- Passes the force of a track tensioner's coil spring into the parts at its ends. One design serves both ends.
- Spring: 80 mm outside, 48 mm inside, 16 mm wire. It must stay centred.
- Force: 9.5 kN at rest, 14.6 kN at full recoil.
- On the spring's axis a 16 mm tie rod passes through the seat.
- At one end the seat bears on a 50 mm square bar, whose centre is 13 mm off the spring's axis.
- At the other it bears on the end of a tube, 30 mm outside and 17.5 mm inside.
- Inside a track beam, with damp and grit.
- Four a machine, 600 a year.

The tube end decides the thickness. The coil presses on a 64 mm mean circle, while the tube supports only the middle 30 mm, so the seat bends like a dish. Across a diameter, 14.6 kN makes about 93 N m. A 10 mm flange then sees some 93 MPa, which C45 carries well. On the square bar the bending is milder.

The flange is 78 mm across, so the coil's mean circle lies well inside its edge, and it doesn't stand out past the spring. A 46 mm pilot, 6 mm high, reaches into the coil with 1 mm of room all round and keeps it centred. Its edge is chamfered to lead the spring on. The 17.5 mm bore clears the tie rod.

Every surface is round about one axis, so it is turned from bar. Zinc plating protects it.

CAD program (build123d, mm):

```python
"""Spring seat."""

import math
from build123d import *

CLEAR = {3: 3.4, 5: 5.5, 6: 6.6, 8: 9, 10: 11, 12: 13.5, 16: 17.5}  # clearance holes


def on(plane, *corners):
    """Corners (u, v) or (u, v, radius) of a sketch plane, in space."""
    return [(plane.from_local_coords(c[:2]), c[2] if len(c) > 2 else 0) for c in corners]


def face_of(corners):
    """A flat face through the corners, each rounded by its radius."""
    runs, edges = [], []
    for k, (p, radius) in enumerate(corners):
        back, ahead = (corners[k - 1][0] - p).normalized(), (corners[(k + 1) % len(corners)][0] - p).normalized()
        half = math.radians(back.get_angle(ahead)) / 2
        cut = radius / math.tan(half) if radius else 0
        runs.append((p + back * cut, radius and p + (back + ahead).normalized() * (radius / math.sin(half) - radius), p + ahead * cut))
    for k, (start, middle, end) in enumerate(runs):
        if (start - runs[k - 1][2]).length > 1e-4:
            edges.append(Edge.make_line(runs[k - 1][2], start))
        if corners[k][1]:
            edges.append(Edge.make_three_point_arc(start, middle, end))
    return Face(Wire(edges))


def outline(plane, *corners):
    return face_of(on(plane, *corners))


def spun(*corners):
    """Revolves a half section (radius, z) about Z."""
    revolve(outline(Plane.XZ, *corners), Axis.Z)


SPRING_D = 80
SPRING_WIRE = 16
SPRING_SEAT_T = 10
SPRING_PILOT = 6

r, pilot, bore, top = SPRING_D / 2 - 1, SPRING_D / 2 - SPRING_WIRE - 1, CLEAR[16] / 2, SPRING_SEAT_T + SPRING_PILOT
with BuildPart() as p:
    spun((bore, 0), (r - 1, 0), (r, 1), (r, SPRING_SEAT_T), (pilot, SPRING_SEAT_T), (pilot, top - 1), (pilot - 1, top), (bore, top))

result = p.part
```
